- Guides the lower end of a lift's counterweight, which hangs on a belt in an anodised aluminium chamber and runs 635 mm up and down, dry.
- Datum: the chamber's centre, x to the right, y to the rear. The chamber is 86 x 53 mm with 1.5 mm corner radii. The weight's flat end, 80 x 50 mm, is centred in it. It has two holes tapped M3, at (-25, 10) and (25, 10).
- A rubber buffer, 12 mm in diameter, stands at (14, 18) and reaches 7.5 mm below the weight. It lands on a flat plate at the bottom.
- The drive pulley, its shaft and the motor's screw heads fill the corner left of x = -24.5 and in front of y = -8.1.
- The 2.6 kg hang 33 mm beside and 15 mm behind the belt, on guides 83 mm apart: 10 N to the left, 5 N to the front.
- Air of 15 to 40 °C. 200 a year.

The shoe must slide dry on aluminium under about 10 N, so it is acetal, laser-cut from 3 mm sheet. Its left edge bears over about 28 mm: 10 N / (28 x 3) = 0.12 MPa.

It measures 85 x 52 mm, which leaves 0.5 mm on each side. From 20 to 40 °C it grows 85 x 0.00011 x 20 = 0.19 mm, so it cannot jam. Its 2 mm corners clear the chamber's 1.5 mm ones.

One corner is cut away by 24 x 19.5 mm. That passes the pulley's shaft by 6 mm and the motor's screw heads by 1.6 mm.

The buffer gets a 16 mm bay, 2 mm wider all round, so that it can bulge. The bay is open to the rear, because a closed hole of this size would just touch the edge.

Two M3 screws are countersunk. When the buffer lands, 4.5 mm remain under the shoe, and flush heads leave all of it for the buffer to give.

The model, in FreeCAD:

```python
"""Lower shoe, drawn upside down: from the chamber's centre x points to the left and y to the rear, and z points down from the weight's end."""

import FreeCAD as App
import Part
from FreeCAD import Vector

SPINE_LEFT = -41
SPINE_RIGHT = 55
SPINE_BACK = 163
SPINE_WALL = 5
WEB_Y, WEB_T = 100, 6
BUFFER_D = 12
WEIGHT_X = 7
WEIGHT_Y = 132.5
SHOE_T = 3
SHOE_PLAY = 0.5
BUFFER_X = 14
BUFFER_Y = 18
BUFFER_ROOM = 16
SCREW_D = 3
CLEARANCE = 3.4
SHOE_HOLES = [(25, 10), (-25, 10)]
NOTCH_X, NOTCH_Y = -11.5 - WEIGHT_X, 126 - WEIGHT_Y  # weight and shoes pass the pulleys here


def buffer_bay(width):
    """Round a buffer of the weight at the origin, and on past the weight's back."""
    r = width / 2
    arc = Part.Arc(Vector(-r, 0, 0), Vector(0, -r, 0), Vector(r, 0, 0)).toShape()
    sides = Part.makePolygon([Vector(r, 0, 0), Vector(r, BUFFER_D, 0), Vector(-r, BUFFER_D, 0), Vector(-r, 0, 0)])
    return Part.Face(Part.Wire([arc] + sides.Edges))


x, y = (SPINE_RIGHT - SPINE_LEFT) / 2 - SPINE_WALL - SHOE_PLAY, (SPINE_BACK - 4 - WEB_Y - WEB_T) / 2 - SHOE_PLAY

# plate with a notched corner, all upright edges rounded
plate = Part.makeBox(2 * x, 2 * y, SHOE_T, Vector(-x, -y, 0))
plate = plate.cut(Part.makeBox(x, y, SHOE_T, Vector(-NOTCH_X, NOTCH_Y - y, 0)))
plate = plate.makeFillet(2, [e for e in plate.Edges if e.BoundBox.ZLength > SHOE_T / 2])

bay = buffer_bay(BUFFER_ROOM).extrude(Vector(0, 0, SHOE_T))
cuts = [bay.translated(Vector(-BUFFER_X, BUFFER_Y, 0))]

# countersunk screw holes
head_r = 2.24 * SCREW_D / 2
for hole_x, hole_y in SHOE_HOLES:
    cuts.append(Part.makeCylinder(CLEARANCE / 2, SHOE_T, Vector(hole_x, hole_y, 0)))
    cuts.append(Part.makeCone(0, head_r, head_r, Vector(hole_x, hole_y, SHOE_T - head_r)))

for tool in cuts:
    plate = plate.cut(tool)

result = plate.removeSplitter()
Part.show(result)
```
